This piece joins a track's belt guides to the side of a robot's hull; one serves each side, 40 a year, and the same piece should fit left and right. Datum: front axle, y rearward, z up, x outward from the robot's middle, mm.

The hull's side is at x 127. Screws come through it: M6 at y 84, z ±14 and y 98, z 0; M5 at y 171 and 344, z ±25. They thread into parts that lie against this piece from outside and clamp it to the hull: the M6 into the front wheel's bracket, y -32 to 108, z ±24, the M5 into the battery box's end walls, y 166 to 176 and 339 to 349. A battery socket with a flange 24 across and 2.5 thick sits on the hull at y 257.5, z 0. The battery, y 177 to 338, plugs in from outside.

The plastic guides seat at z 68 and z -68, each with ten M3 screws at x 146 and 198, y 62 to 378 in steps of 79. Wheels of radius 73 at y 0 and 75.5 at y 440 begin at x 144.

A kerb can put 500 N on one guide at x 174. Wet, muddy use.

A channel with its web on the hull and its flanges outward gives both guides a seat from one bent piece. I laser-cut it from 5 mm 5052-H32. It runs from y 50 to 390, which keeps the flanges clear of both wheels, and the flanges reach x 207, past the outer row of screws.

The kerb sets the thickness. With 500 N carried by 100 mm of flange, 42 mm out from the web, the stress is 500 × 42 / (100 × 5² / 6) = 50 MPa. At 3 mm it would be 140 MPa, too close to this alloy's yield of about 190 MPa for a shock load. Five millimetres also give the M3 screws ten turns of thread.

A window of 145 × 60 mm leaves room for the battery socket, while the battery still bears on the web round it. The piece is symmetrical above and below the axles, so turning it over makes the other side's frame.

The part in CadQuery (millimetres):

```python
"""Track frame."""

import cadquery as cq

CLEARANCE = {2: 2.4, 2.5: 2.9, 3: 3.4, 4: 4.5, 5: 5.5, 6: 6.6, 8: 9}
EDGE_BREAK = 0.5  # chamfer on cut edges of pieces too large for the tumbler


def grid(us, vs):
    return [(u, v) for u in us for v in vs]


def both(v):
    return (-v, v)


FRAME_Y, FRAME_H, FRAME_T, FRAME_BEND, FRAME_X = (50, 390), 68, 5, 6.5, 207
FRAME_WINDOW = (145, 60)  # behind the battery
GUIDE_SCREWS = grid((146, 198), [62 + 79 * k for k in range(5)])
BRACKET_SCREWS = [(84, -14), (84, 14), (98, 0)]
BOX_Y = (166, 349)
BOX_END_T = 10
BOX_END_Y = (BOX_Y[0] + BOX_END_T / 2, BOX_Y[1] - BOX_END_T / 2)
BOX_SCREW_Z = both(25)
BATTERY_PLUG = (sum(BOX_Y) / 2, 0)
HULL_X = 127


def side_holes():
    """Holes that the hull's side and the track frame share, as (diameter, points)."""
    return [(CLEARANCE[6], BRACKET_SCREWS), (CLEARANCE[5], grid(BOX_END_Y, BOX_SCREW_Z))]


web = HULL_X + FRAME_T
length = FRAME_Y[1] - FRAME_Y[0]
channel = (
    cq.Workplane("XY", origin=(web, FRAME_Y[0], 0))
    .box(FRAME_X - web, length, 2 * (FRAME_H - FRAME_T), centered=(False, False, True))
    .edges("|Y and <X")
    .fillet(FRAME_BEND)
)
frame = (
    cq.Workplane("XY", origin=(HULL_X, FRAME_Y[0], 0))
    .box(FRAME_X - HULL_X, length, 2 * FRAME_H, centered=(False, False, True))
    .edges("|Y and <X")
    .fillet(FRAME_BEND + FRAME_T)
    .cut(channel)
)
frame = frame.edges("<Y or >Y or (|Y and >X)").chamfer(EDGE_BREAK)

side = cq.Workplane("YZ", origin=(HULL_X, 0, 0))
window = side.center(*BATTERY_PLUG).rect(*FRAME_WINDOW).extrude(FRAME_T).edges("|X").fillet(10)
frame = frame.cut(window)
for d, points in side_holes():
    frame = frame.cut(side.pushPoints(points).circle(d / 2).extrude(FRAME_T))

# M3 threads through both flanges
frame = frame.cut(
    cq.Workplane("XY").pushPoints(GUIDE_SCREWS).circle(3 / 2).extrude(FRAME_H, both=True)
)

result = frame
```
